Gripper rotation on a large robot is driven from the elbow, 1.4 m behind the wrist. Design the long member that carries this torque: 23 N m at most, both ways, at up to 2100 rpm. A splined steel coupling is welded to each end. The couplings are 30 mm outside and take in 25 mm of the member, in sockets bored to suit; the socket floors are 873 mm apart. Gears at either end support the assembly, 1 m apart. It runs inside another turning shaft, where grease and damp may settle. This has a bore of 47 mm, which narrows at both ends to 33 mm, round the couplings and a little way past them. The yearly need is 200.

Speed decides this part more than strength. A solid 16 mm bar would carry the torque, but over a 1 m span it starts to whirl at about 1950 rpm, below the 2100 it must run. A tube is stiffer for its weight. At 25 x 3 mm its critical speed is about 3800 rpm.

The tube is also strong enough: 23 N m over a section modulus of 2040 mm³ is 11 MPa. It twists by about half a degree at the peak.

An outside of 25 mm leaves the couplings a socket wall of about 2.4 mm within their 30, and there is 11 mm all round to the surrounding shaft, or 4 mm where its bore narrows. The couplings have only 1.5 mm there, so the welds mustn't stand out beyond their 30. S355 welds readily, and drawn tube needs no turning. It is sawn square to 873 mm, so that it seats on both socket floors. After welding, the shaft is straightened to 0.3 mm and blackened against rust.

The model, in build123d:

```python
"""Inner shaft."""

from itertools import accumulate
from typing import NamedTuple
from build123d import *

FOREARM_LENGTH = 1625
J1_SEAL = 385
CABLE_TUBE = 110
PIN = 50
PIN_BEARING = 80
PIN_BEARING_WIDTH = 40
J4_FACE = 694
CROSS_AXIS = -288
DRIVE_SHAFT = (60, 118)
TRUNNION = 120
TUBES = {4: (90, 80), 5: (55, 47), 6: (25, 19)}  # outside and inside of each axis' long shaft
COUPLING_SKIRT = 7
SPLINE_PILOT = 8
SPLINE_NECKS, SPLINE_LENGTH, SPLINE_NOSE, END_FLOAT = {4: 24, 5: 18, 6: 14}, 26, 12, 1  # the hob runs out in the neck
GEAR_LEVELS = {4: (270, 290), 5: (242, 262), 6: (216, 234)}


class Reducer(NamedTuple):
    """Catalogue sizes of a cycloidal reducer. Its output face is z = 0."""
    length: float
    carrier: float
    body: float
    flange: float
    flange_at: tuple
    front: float
    sun: float
    ratio: int
    torque: float
    kilos: float
    nose: float = 0  # the case in front of its flange, where that differs from the body


REDUCERS = {
    1: Reducer(105, 320, 355, 444, (-51, -89), -10, 160, 50, 9800, 72),
    2: Reducer(131, 275, 310, 395, (-33, -113), -30, 52, 240, 17500, 102),  # bears 15 kN m of tilt and 46 kN across
    3: Reducer(130, 253, 284, 325, (-9, -52), -9, 52, 220, 12250, 57),
    4: Reducer(96, 168, 200, 270, (-30, -48), -7, 92, 41, 2450, 25, 236),
    5: Reducer(74, 130, 160, 189, (-47, -67), -20, 34, 51, 1960, 9.5),
    6: Reducer(68, 104, 128, 176, (-26, -47), -6, 36, 57, 1030, 8, 160)}
BEARINGS = {"6003": (17, 35, 10), "6205": (25, 52, 15), "6905": (25, 42, 9), "6908": (40, 62, 12), "6911": (55, 80, 13), "3911": (55, 80, 19),
            "3820": (100, 125, 19), "6824": (120, 150, 16), "pin": (PIN, PIN_BEARING, PIN_BEARING_WIDTH)}
OIL_SEALS = {  # DIN 3760: bore, outside, width
    "J1 outer seal": (REDUCERS[1].body, J1_SEAL, 15), "Cable tube seal": (CABLE_TUBE, 130, 12), "Trunnion seal": (TRUNNION, 140, 7.5),
    "J4 wheel seal": (95, 120, 12), "J5 wheel seal": (55, 72, 8), "Outer mitre seal": (55, 85, 8), "Inner shaft seal": (25, 35, 7)}


def spline_levels(axis, root):
    """Where the teeth of a tail begin, where they taper, and its end."""
    return list(accumulate((root + SPLINE_PILOT + SPLINE_NECKS[axis], SPLINE_LENGTH, SPLINE_NOSE)))


CROSS = FOREARM_LENGTH + CROSS_AXIS
WHEEL_BEARINGS = {4: ("3820", 294), 5: ("3911", GEAR_LEVELS[4][0]), 6: ("6905", GEAR_LEVELS[5][0])}  # the one in front of each wheel; 3820 and 3911 have two rows, and hold it square
BEARING_ENDS = {k: z + BEARINGS[name][2] for k, (name, z) in WHEEL_BEARINGS.items()}
WHEEL_SEALS = {4: OIL_SEALS["J4 wheel seal"], 5: OIL_SEALS["J5 wheel seal"], 6: OIL_SEALS["Inner shaft seal"]}
INNER_SHAFT = (42, 60)  # outer faces of the inner mitre's bearings
SEAL_GAP, SEAL_LAND = 6, 2  # from a bearing to its seal, and from this to the tail
SEAL_BACKS = {k: z + SEAL_GAP + WHEEL_SEALS[k][2] for k, z in BEARING_ENDS.items()}
MITRE_SEAL_BACKS = {5: DRIVE_SHAFT[1] + SEAL_GAP + OIL_SEALS["Outer mitre seal"][2], 6: INNER_SHAFT[1] + SEAL_GAP + WHEEL_SEALS[6][2]}
TAIL_ROOTS, MITRE_ROOTS = ({k: z + SEAL_LAND for k, z in backs.items()} for backs in (SEAL_BACKS, MITRE_SEAL_BACKS))
FRONT_ROOTS = {4: J4_FACE - 4, **{k: CROSS - z for k, z in MITRE_ROOTS.items()}}
COUPLING_MOUTH, COUPLING_DEPTHS = SPLINE_PILOT - COUPLING_SKIRT + END_FLOAT / 2, {k: spline_levels(k, 0)[2] for k in TUBES}  # from the tail's root; from the mouth to the tube
TUBE_LENGTHS = {k: FRONT_ROOTS[k] - TAIL_ROOTS[k] - 2 * (COUPLING_MOUTH + depth) for k, depth in COUPLING_DEPTHS.items()}
axis = 6

with BuildPart() as shaft:
    with BuildSketch():
        Circle(TUBES[axis][0] / 2)
        Circle(TUBES[axis][1] / 2, mode=Mode.SUBTRACT)
    extrude(amount=TUBE_LENGTHS[axis])

result = shaft.part
```
